A chemical pump is bolted to two supported pipes whose bolt holes may sit at any angle. This part joins each pipe to the port nut on the pump's nozzle.

- Pipe side: JIS 10K 25A, 125 mm outside, four 19 mm holes on a 90 mm circle, with a full-face rubber gasket.
- Each M16 bolt has a 30 mm washer and is tightened to 10 N m, which pulls 10 / (0.2 × 0.016) = 3.1 kN.
- Pump side, measured from the gasket face: the nut has a collar 55 mm across and 4.5 mm thick, then a 43 mm sleeve. The casing's shoulder follows at 26.5 mm.
- The part pulls on the back of the collar. It turns by hand until the bolts are tight, then lies flush with the collar's face.
- Splashes and fumes of dilute hydrochloric and sulphuric acid; liquid in the nozzle up to 80 °C.
- One person lifts the pump, so weight counts.
- 12,000 a year.

The holes must follow the pipe, so this is a loose ring with 0.2 mm of radial play on the sleeve. Its recess is 57 mm wide and 4.5 mm deep, as deep as the collar is thick, so the bolts draw both faces flush.

An iron plate of this size, 14 mm thick, would weigh about 1 kg and need protection from acid. Polypropylene with 30% glass is light and resists the splashes, but it is far less stiff. The bolts pull 17.5 mm outside the collar's edge and would dish a flat plate. A hub therefore reaches 25.8 mm back from the gasket face, still clear of the casing, and 32 sloping ribs tie it to the 14 mm plate. The ribs stop short of each bolt, leaving room 33 mm across for the washer, with a 2 mm radius beside it.

The ring is injection moulded. Eight pockets, 10 mm deep in the gasket face, leave 4 mm behind them and keep thick lumps out of the plate.

The part in CadQuery (millimetres):

```python
"""Flange ring. A lap flange: it turns to meet the pipe's holes, and the pipe's bolts draw it against the nut's collar, flush with its face."""

from math import radians, tan
import cadquery as cq

DRAFT = tan(radians(0.6))
FLANGE_D, FLANGE_T, FLANGE_PCD, FLANGE_HOLE = 125, 14, 90, 19
FLANGE_HUB, HUB_RIBS, WASHER_ROOM, WASHER_BLEND = 26, 32, 33, 2  # the hub's ribs clear M16 washers
COLLAR_D = 55
COLLAR_SEAT = 4
RAISED_FACE = 0.5
SLEEVE_D = 43
RING_PLAY = 0.2
WALL = 4


def outline(*corners):
    """A face through corners (x, y), or (x, y, fillet radius)."""
    sketch = cq.Sketch().polygon([c[:2] for c in corners + corners[:1]])
    for x, y, radius in (c for c in corners if len(c) == 3):
        sketch = sketch.reset().vertices(cq.selectors.NearestToPointSelector((x, y, 0))).fillet(radius)
    return sketch.reset()


def turned(*corners):
    """A body about z, from its half section (r, z)."""
    return cq.Workplane("XZ").placeSketch(outline(*corners)).revolve(360, (0, 0, 0), (0, 1, 0))


def around(body, radius, z=0):
    """Four copies of a body, midway between the x and y axes."""
    places = cq.Workplane("XY", origin=(0, 0, z)).polarArray(radius, 45, 360, 4)
    return places.eachpoint(lambda place: body.val().moved(place), True)


bore, seat, rim = SLEEVE_D / 2 + RING_PLAY, COLLAR_D / 2 + 1, FLANGE_D / 2
step, hub, room = COLLAR_SEAT + RAISED_FACE, FLANGE_HUB - RING_PLAY, WASHER_ROOM / 2 + WASHER_BLEND

flange = turned((seat, 0), (rim - 0.3, 0, 0.5), (rim, FLANGE_T), (seat + 4.2, FLANGE_T), (seat + 4.1, step + 1), (seat + 3, step + 1), (seat + 1.8, step + 3.7),
                (bore + 5.2, step + 4.5, 1), (bore + 5, hub), (bore + 0.25, hub), (bore, step), (seat - 0.1, step, 0.8))

# ribs tie the bolt ring to the deep hub
rib_length, rib_height = rim - bore - 8, hub - step - 1
ribs = (
    cq.Workplane("XY", origin=(0, 0, step + 1))
    .polarArray(bore + 2 + rib_length / 2, 0, 360, HUB_RIBS)
    .rect(rib_length, 3 + 2 * rib_height * DRAFT)
    .extrude(rib_height, taper=0.6)
    .intersect(turned((0, 0), (rim, 0), (rim - 8, FLANGE_T), (bore + 4, hub - 0.5), (0, hub - 0.5)))
    .cut(around(turned((0, 0), (room, 0, WASHER_BLEND), (room + 0.5, hub), (0, hub)), FLANGE_PCD / 2 + 1, FLANGE_T))
)

# pockets from below, between the bolt bosses and four webs
depth = FLANGE_T - WALL
draft = depth * DRAFT
boss = FLANGE_HOLE / 2 + 4.5
web = (
    cq.Workplane("XZ")
    .polyline([(-2.2, 0), (2.2, 0), (2.2 + draft, depth), (-2.2 - draft, depth)])
    .close()
    .extrude(rim, both=True)
)
pockets = (
    turned((seat + 6.5, 0), (rim - 4.2, 0), (rim - 4.2 - draft, depth), (seat + 6.5 + draft, depth))
    .cut(around(turned((0, 0), (boss, 0), (boss + draft, depth), (0, depth)), FLANGE_PCD / 2))
    .cut(web)
    .cut(web.rotate((0, 0, 0), (0, 0, 1), 90))
)

# cored where the bosses meet the rim
coring = turned((0, 3), (1.7 - (FLANGE_T - 3) * DRAFT, 3), (1.7, FLANGE_T), (0, FLANGE_T))
hole = turned((0, 0), (FLANGE_HOLE / 2 + FLANGE_T * DRAFT, 0), (FLANGE_HOLE / 2, FLANGE_T), (0, FLANGE_T))

result = (
    flange.union(ribs)
    .cut(pockets)
    .cut(around(coring, FLANGE_D / 2 - 4.3))
    .cut(around(hole, FLANGE_PCD / 2))
)
```
